In a crossed roller bearing the rollers turn the same way, so neighbours would rub where they meet. One of these sits in each gap.

- 28 rollers, 5 across and 4.8 long, on a 62 circle, axes at +45° and -45° in turn. Neighbours stand 1.899 apart.
- The rollers run in a channel 5 mm square, standing on its corner.
- Grease lubricated, damp air, 0 to 40 °C. The row must never jam, even with every piece at its thickest, and should not be loose enough for rollers to skew.
- Output turns at about 20 rpm.
- 84,000 a year.

At 84,000 a year and this size, a moulded disc is the obvious form. PA6 runs well against steel in grease, but it swells, so the thickness is the dimension that matters.

I make it 1.83, held within 0.04. That leaves about 28 × 0.069 = 1.9 mm free round the circle, and 0.8 with every disc at its limit. Swelling of about 1.2% takes 0.6 of that, so the row stays free.

The disc is 4.7 across, which clears the 5 mm channel by 0.15 all round. It lies flat against both crossed rollers by twisting slightly, so plain parallel ends are enough. Each end has a 2.8 recess, 0.35 deep, that holds grease. The mould parts round the middle, with 1° of draft each way, so any flash stays off the running faces.

The part in build123d (millimetres):

```python
"""Roller spacer."""

from build123d import *

SPACER_D = 4.7
SPACER_T = 1.83  # crossed neighbours stand 1.9 apart; the rest is room for the spacers to swell
SPACER_RECESS = (2.8, 0.35)  # grease pocket in each end: across, deep
DRAFT = 1

recess_d, recess_depth = SPACER_RECESS
with BuildPart() as spacer:
    with BuildSketch():
        Circle(SPACER_D / 2)
    extrude(amount=SPACER_T / 2, both=True, taper=DRAFT)
    with BuildSketch(*spacer.faces().filter_by(Plane.XY)):
        Circle(recess_d / 2)
    extrude(amount=-recess_depth, taper=5 * DRAFT, mode=Mode.SUBTRACT)

result = spacer.part
```
